We need the wearing edge that spreads cobalt-chrome powder in a laser printer, in layers of 0.02 to 0.05 mm. It sweeps over a feed bore of 130 mm and a build bore of 120 mm, both centred on its path, and pushes a heap with up to 15 N.

Freshly melted ridges can stand above the layer. The edge must pass them without tearing the part loose, and it must bear the heat of the surface.

It sits in a holder 144 mm long. With the bed as zero, the holder and its clamping strip start 3 mm up, and a stop lies at 11.05 mm. Between them is a gap of 2.4 mm. In the holder's face, behind the gap, runs a groove 2 mm deep, from 7.05 to 11.05 mm. The working edge should run 0.05 mm above the bed. Two jack screws set its height: they can lift the holder by up to 0.8 mm.

The first fit takes 60 a year, and nicked ones get replaced. Special tooling is short for the whole machine, so keep any tool simple.

A ridge that a hard blade would strike can bend a soft one aside. Silicone does that, and stands the heat.

The section is the same all along, so it is extruded and cut to length. The working edge then comes straight from the die, without any trimming that could leave it wavy. One small die is the only tool, and 60 blades use just 8.6 m of profile.

At 144 mm the blade overlaps the feed bore by 7 mm on each side. It is 3 mm thick, so the 2.4 mm gap squeezes it by 0.6 mm. A bead, 4 mm high and 1.5 mm deep, hangs in the holder's groove and keeps the blade from being pulled down. It leaves 0.5 mm of the groove free for rubber to swell into. That and the room beside the stop, 1.4 by 0.95 mm, take 3.3 of the 4.8 mm² that the squeeze displaces. The other 1.5 mm² makes the 3 mm thick lip grow by about 0.5 mm, which would press it onto the bed. So the jack screws must lift the holder by as much, after the strip is tightened and before the first sweep.

Their 0.8 mm isn't enough for every profile. Extruded silicone of 3 mm can come out 0.4 mm thicker. The squeeze then displaces 8.05 mm², and the lip grows by (8.05 - 3.33) / 3.4 = 1.4 mm: such a blade can't be set to 0.05 mm above the bed. At 3.1 mm it grows by 0.74 mm, which the screws can still lift, and at 2.6 mm the gap still squeezes it by 0.2 mm. So the profile must be ordered at 2.6 to 3.1 mm thick, and a sample clamped and set in the holder before the 60 are cut.

The profile is 11 mm high, from the stop to the working edge. Only 2.95 mm stands out below the holder, and about 3.45 mm once clamped. That is still near its own thickness, so the lip stays firm against the heap.

The part in FreeCAD (millimetres):

```python
"""Blade. A length of extruded profile, drawn at its place in the printer: the bed, zero in the brief, is z = 545."""

import FreeCAD as App
import Part
from FreeCAD import Vector


def span(size, middle=0):
    return middle - size / 2, middle + size / 2


def length_of(ends):
    return ends[1] - ends[0]


DECK_Z = (525, 545)
BED = DECK_Z[1]  # the powder's surface
AXIS_X = 188
PARK_Y = 380
BLADE_X, BLADE_Y, BLADE_Z = span(144, AXIS_X), span(3, PARK_Y - 4), (BED + 0.05, BED + 11.05)
BEAD = 1.5
BEAD_Z = (BLADE_Z[1] - 4, BLADE_Z[1])


def blade_profile():
    (front, back), (edge, top) = BLADE_Y, BLADE_Z
    return [(front, edge), (back, edge), (back, BEAD_Z[0]), (back + BEAD, BEAD_Z[0]), (back + BEAD, top), (front, top)]


points = [Vector(BLADE_X[0], y, z) for y, z in blade_profile()]
profile = Part.Face(Part.makePolygon(points + points[:1]))

result = profile.extrude(Vector(length_of(BLADE_X), 0, 0))
Part.show(result)
```
